A leaning ladder, 15 degrees off upright, has a right side too long for the maker's 3 m router, so it comes in two lengths; design the lower one. Datums are the ladder's centre line (x), the feet (height) and the plane of the back (depth). Rung shoulders, up to 75 mm high, meet it at x = 220, 244, 243 and 222, heights 705, 1,240, 1,790 and 2,380 mm. The tenons are 23.8 × 44.8 mm, corners 5.9 mm, root fillets 3 mm, centred 33.8, 32.9, 32.0 and 31.0 mm deep. Wedges press on the outer side at x = 285 (first rung) and 281 (fourth). The upper length meets it on a splay from x = 224 at 2,460 to x = 215 at 2,900, located by two 8 × 40 mm cross dowels at heights 2,625 and 2,705. A beam supports the back at 2,850. Carry 1,000 N on any rung; hewn, crooked look; 12 a year.

I rout this length from oak plank with the grain running up it, and keep the back flat for the beam and the machine table. Two 8 mm index holes in the back put each set-up on the same pins.

The outline wanders in facets blended by 200 mm arcs, but keeps a 110 mm facet square to each rung, of which the arcs leave at least 87 mm straight, to seat its shoulder and wedge. Mortises are 24 × 45 mm, a knock-in fit, with a 3 mm lead-in for the root fillets.

The worst section is at the third rung, 62 mm wide and 64 deep less the mortise. With the whole load on this rail it sees 172 Nm, about 4.5 MPa against oak's 30.

The splay is a 1 in 9 glued scarf ending in a blunt 6 mm tip, because a feather edge would break in handling. The dowel holes are 42 mm long across the joint, which leaves room for glue, and stay blind with about 9 mm of wood outside them. The sole's rear 50 mm is bevelled 15 degrees.

The model, in FreeCAD:

```python
"""Long rail lower."""

import math
import FreeCAD as App
import Part
from FreeCAD import Vector

LEAN = 15  # from upright
A, B, C, D, E, F = 705, 1240, 1790, 2380, 2970, 3470
SLANT = 10  # rungs e and f droop toward their broken ends
DEPTH, TAPER = 70, 1 / 300  # depth at the foot, and how it thins upward
EDGE_R = 8  # worn edges of the sides
HEEL = 50  # so much of each sole, from the back, is bevelled to lie flat on the floor
CROOK_R = 200  # blends one hewn facet into the next
LONG = {0: (187, 254), 260: (214, 279), 520: (228, 291), A: (220, 285), 910: (213, 277), B: (244, 313),
        1420: (249, 316), C: (243, 305), 2180: (233, 290), D: (222, 281), 2600: (198, 258), E: (151, 209),
        3130: (137, 193), 3250: (126, 173), F: (105, 159), 3690: (75, 133), 3980: (53, 113), 4180: (31, 95),
        4240: (21, 73), 4370: (-16, 55), 4440: (-10, 39), 4520: (-19, 24)}
BREAK_R = 11  # the scarf's corners keep the cutter's radius
FIFTH = 2940  # above this height rungs slant, and their mortises are slimmer
INDEX = (260, 2180)
INDEX_D, INDEX_DEEP = 8, 10
SCARF = [(-100, 2460), (224, 2460), (215, 2900), (400, 2900)]
DOWELS = (2625, 2705)  # heights of the blind dowels that locate the scarf
DOWEL_D = 8
DOWEL_L = 40
DOWEL_ROOM = 1  # for glue, beyond each end of a dowel
STOUT = (24, 45)  # mortises of a to d
SLIM = (26, 38)  # mortises above them, where a tenon alone carries its rung
SEAT = {STOUT: 110, SLIM: 80}  # length of rail hewn square to a rung, for its shoulder and wedge
TENON_R = 6  # tenon edges suit the routed mortise's corners
ROOT_R = 3  # fillet at a tenon's root, and the mortise's lead-in that clears it


def depth(z):
    return DEPTH - TAPER * z


def tenon_of(z):
    return STOUT if z <= FIFTH else SLIM


def slant_of(z):
    return 0 if z <= FIFTH else SLANT


def face_x(rail, z, side):
    """Where a rail's left (0) or right (1) face lies at height z."""
    low, high = max(k for k in rail if k <= z), min(k for k in rail if k > z)
    return rail[low][side] + (rail[high][side] - rail[low][side]) * (z - low) / (high - low)


def through(rail, z):
    """Length of the mortise at height z."""
    return (face_x(rail, z, 1) - face_x(rail, z, 0)) / math.cos(math.radians(slant_of(z)))


def mouth(rail, z):
    """The middle of a mortise on the rail's inner face; x runs through the rail."""
    return App.Placement(Vector(face_x(rail, z, 0), -depth(z) / 2, z),
                         App.Rotation(Vector(0, 1, 0), -slant_of(z)))


def rounded_face(corners):
    """A flat face from pairs of corner and radius; radius 0 leaves a corner sharp."""
    arcs, ends = [], []
    for i, (corner, radius) in enumerate(corners):
        if not radius:
            arcs.append(None)
            ends.append((corner, corner))
            continue
        before = (corners[i - 1][0] - corner).normalize()
        after = (corners[(i + 1) % len(corners)][0] - corner).normalize()
        half = before.getAngle(after) / 2
        reach = radius / math.tan(half)
        start, end = corner + before * reach, corner + after * reach
        middle = corner + (before + after).normalize() * (radius / math.sin(half) - radius)
        arcs.append(Part.Arc(start, middle, end).toShape())
        ends.append((start, end))
    edges = []
    for i, arc in enumerate(arcs):
        edges.append(Part.LineSegment(ends[i - 1][1], ends[i][0]).toShape())
        if arc:
            edges.append(arc)
    return Part.Face(Part.Wire(edges))


def rail_plan(rail):
    """The crooked outline, with a straight seat at each rung."""
    sides = [], []
    for z, row in rail.items():
        if z in (A, B, C, D, E, F):
            seat = SEAT[tenon_of(z)]
            for side, x in zip(sides, (0, through(rail, z))):
                for up in (-seat / 2, seat / 2):
                    end = mouth(rail, z).multVec(Vector(x, 0, up))
                    side.append((end.x, end.z))
        else:
            for side, x in zip(sides, row):
                side.append((x, z))
    outline = sides[0] + sides[1][::-1]
    ends = min(rail), max(rail)
    return rounded_face([(Vector(x, 0, z), 0 if z in ends else CROOK_R) for x, z in outline])


def middle_x(rail, z):
    return (face_x(rail, z, 0) + face_x(rail, z, 1)) / 2


def rounded(width, height, radius):
    y, z = width / 2, height / 2
    return rounded_face([(Vector(0, *p), radius) for p in ((-y, -z), (y, -z), (y, z), (-y, z))])


def side_profile(points):
    """A face in the YZ plane."""
    corners = [Vector(0, y, z) for y, z in points]
    return Part.Face(Part.makePolygon(corners + corners[:1]))


mortises = (A, B, C, D)
top = max(LONG)

# the rail, thinning upward
part = rail_plan(LONG).extrude(Vector(0, -(DEPTH + 1), 0))
thinning = side_profile(
    [(-depth(-1), -1), (-depth(top + 1), top + 1), (-2 * DEPTH, top + 1), (-2 * DEPTH, -1)]
)
part = part.cut(thinning.translated(Vector(-500, 0, 0)).extrude(Vector(1000, 0, 0)))
faces = sorted(part.Faces, key=lambda f: f.CenterOfMass.y)
worn = [e for f in (faces[0], faces[-1]) for e in f.Edges if 0.1 < e.CenterOfMass.z < top - 0.1]
part = part.makeFillet(EDGE_R, worn)

# bevelled sole
rise = 2 * HEEL * math.tan(math.radians(LEAN))
heel = side_profile([(-HEEL, 0), (HEEL, rise), (HEEL, -HEEL), (-HEEL, -HEEL)])
part = part.cut(heel.extrude(Vector(500, 0, 0)))

# scarf
waste = SCARF + [(SCARF[-1][0], 2 * top), (SCARF[0][0], 2 * top)]
outer = SCARF[0][0], SCARF[-1][0]
scarf = rounded_face([(Vector(x, -2 * DEPTH, z), 0 if x in outer else BREAK_R) for x, z in waste])
part = part.cut(scarf.extrude(Vector(0, 4 * DEPTH, 0)))

for z in mortises:
    origin = mouth(LONG, z).Base
    width, height = tenon_of(z)
    mortise = rounded(width, height, TENON_R).extrude(Vector(4 * DEPTH, 0, 0))
    part = part.cut(mortise.translated(origin - Vector(2 * DEPTH, 0, 0)))
    # lead-in
    room = ROOT_R + 1
    lead_in = rounded(width + 2 * room, height + 2 * room, TENON_R + room).extrude(Vector(ROOT_R + 3, 0, 0))
    inner = max(lead_in.Faces, key=lambda f: f.CenterOfMass.x)
    lead_in = lead_in.makeChamfer(ROOT_R + 2, inner.Edges)
    part = part.cut(lead_in.translated(origin - Vector(2, 0, 0)))

for z in INDEX:
    start = Vector(middle_x(LONG, z), -INDEX_DEEP, z)
    part = part.cut(Part.makeCylinder(INDEX_D / 2, 2 * INDEX_DEEP, start, Vector(0, 1, 0)))

for z in DOWELS:
    reach = DOWEL_L / 2 + DOWEL_ROOM
    start = Vector(middle_x(LONG, z) - reach, -depth(z) / 2, z)
    part = part.cut(Part.makeCylinder(DOWEL_D / 2, 2 * reach, start, Vector(1, 0, 0)))

result = part
Part.show(result)
```
